Design the replaceable digging tooth for a trenching bucket. Three sit side by side at 120 mm pitch, and we make 1,800 a year.

Distances are ahead of the mouth line and below the lip's inner face. The tooth slides rearward over a nose 40 mm wide that ends 104 ahead. The nose's wedge faces lie 38.5 and 25.5 below at that tip and open rearward, the lower by 3° and the upper by 21.5°. A collar stands at 40 ahead, with a 3 mm fillet round the nose's root. The nose's other edges are rounded to 4 mm.

A 12 mm pin, 52 long, crosses at 59 ahead and 25 below. A soft ring in the nose presses it rearward, and that must pull the tooth home. The pin's ends have to stay protected from stones.

The tip can take 50 kN along or 35 kN across. At least 40% of the length must be usable before wear reaches the nose.

The tooth is a chisel 144 mm long, 54 wide and 46 at the tip. Ahead of the socket 80 mm is solid, so 56% of the length can wear away. With 35 kN across the edge, the solid point sees close to 900 MPa where it is 13 mm thick, and the socket's mouth may just yield. I use investment-cast 42CrMo4 hardened to 50 HRC, with rounded corners against quench cracks.

The socket bears on the two wedge faces only. It has 0.4 mm of play at each flank, 3 mm at the nose's tip and 3 mm at the collar, so it can seat deeper as it wears. Its flared mouth clears the nose's root.

The pin holes are 14 mm and centred 60 ahead, 1 mm forward of the pin. The pin therefore bears on their rear edge and draws the tooth home. The 54 mm width hides each pin end by 1 mm, in a shallow 17 mm well.

The model, in CadQuery:

```python
"""Tooth. A chisel point that narrows toward its tip.

x runs up from the lip's inner face, y rearward from the mouth line and z across from the tooth's middle,
so distances below and ahead are negative.
"""

from math import radians, tan
import cadquery as cq

TOOTH_W, TIP_W, TAPER_L, TOOTH_R = 54, 46, 64, 2.5
COLLAR = -40
COLLAR_GAP = 3
BUTT, TIP = COLLAR - COLLAR_GAP, -187
TOOTH = [(-50, BUTT, 4), (-39, TIP, 3), (-32, TIP, 3), (-26, -122, 150), (5, -52, 15), (5, BUTT, 3)]
NOSE_TIP, NOSE_L = -104, 66
NOSE_OUTER, NOSE_INNER = (-38.5, -3), (-25.5, 21.5)  # x at the tip and angle of each wedge face
NOSE_W = 40
TIP_R = 4
TIP_RELIEF, FLANK_PLAY, SOCKET_R = 3, 0.4, 3
BELL_W, BELL_L = 1.2, 3  # the socket's mouth clears the root of the nose
PIN_AT = (-25, -59)
PIN_D = 12
PIN_HOLE, WELL_D, WELL_H, WELL_R = 14, 17, 2, 0.6
HOLE_AHEAD = (PIN_HOLE - PIN_D) / 2


def rounded(corners, width):
    """The plate inside (x, y, radius) corners, centred on the XY plane."""
    plate = (
        cq.Workplane("XY", origin=(0, 0, -width / 2))
        .polyline([(x, y) for x, y, _ in corners])
        .close()
        .extrude(width)
    )
    for x, y, radius in corners:
        if radius:
            plate = plate.edges("|Z").edges(cq.selectors.NearestToPointSelector((x, y, 0))).fillet(radius)
    return plate


def wedge(relief, width, radius):
    """The solid between the nose's wedge faces, run on past its tip by the relief."""
    outer, inner = [[(x + run * tan(radians(angle)), NOSE_TIP + run, r) for run, r in ((NOSE_L, 0), (-relief, TIP_R))]
                    for x, angle in (NOSE_OUTER, NOSE_INNER)]
    return rounded(outer + inner[::-1], width).faces("|Z").edges("not >Y").fillet(radius)


def socket():
    return wedge(TIP_RELIEF, NOSE_W + 2 * FLANK_PLAY, SOCKET_R)


tooth = rounded(TOOTH, TOOTH_W)

# narrow both flanks toward the tip
for side in (1, -1):
    taper = (
        cq.Workplane("YZ")
        .polyline([(TIP + TAPER_L, side * TOOTH_W / 2), (TIP, side * TOOTH_W / 2), (TIP, side * TIP_W / 2)])
        .close()
        .extrude(TOOTH_W, both=True)
    )
    tooth = tooth.cut(taper)

# the edges round the two flanks, without the crease where the taper starts
tooth = (
    tooth.faces()
    .filter(lambda face: abs(face.normalAt().z) > 0.9)
    .edges()
    .filter(lambda edge: abs(edge.Center().y - (TIP + TAPER_L)) > 0.01)
    .fillet(TOOTH_R)
)

tooth = tooth.cut(socket())
butt = tooth.faces(">Y").val()
tooth = tooth.newObject(butt.innerWires()[0].Edges()).chamfer(BELL_W, BELL_L)

# pin hole with a round-bottomed well in each flank
hole_x, hole_y = PIN_AT[0], PIN_AT[1] - HOLE_AHEAD
pin_hole = cq.Workplane("XY", origin=(hole_x, hole_y, -TOOTH_W / 2)).circle(PIN_HOLE / 2).extrude(TOOTH_W)
well = (
    cq.Workplane("XY", origin=(hole_x, hole_y, TOOTH_W / 2 - WELL_H))
    .circle(WELL_D / 2)
    .extrude(WELL_H)
    .faces("<Z")
    .edges()
    .fillet(WELL_R)
)
tooth = tooth.cut(pin_hole).cut(well).cut(well.mirror("XY", (0, 0, 0)))

result = tooth
```
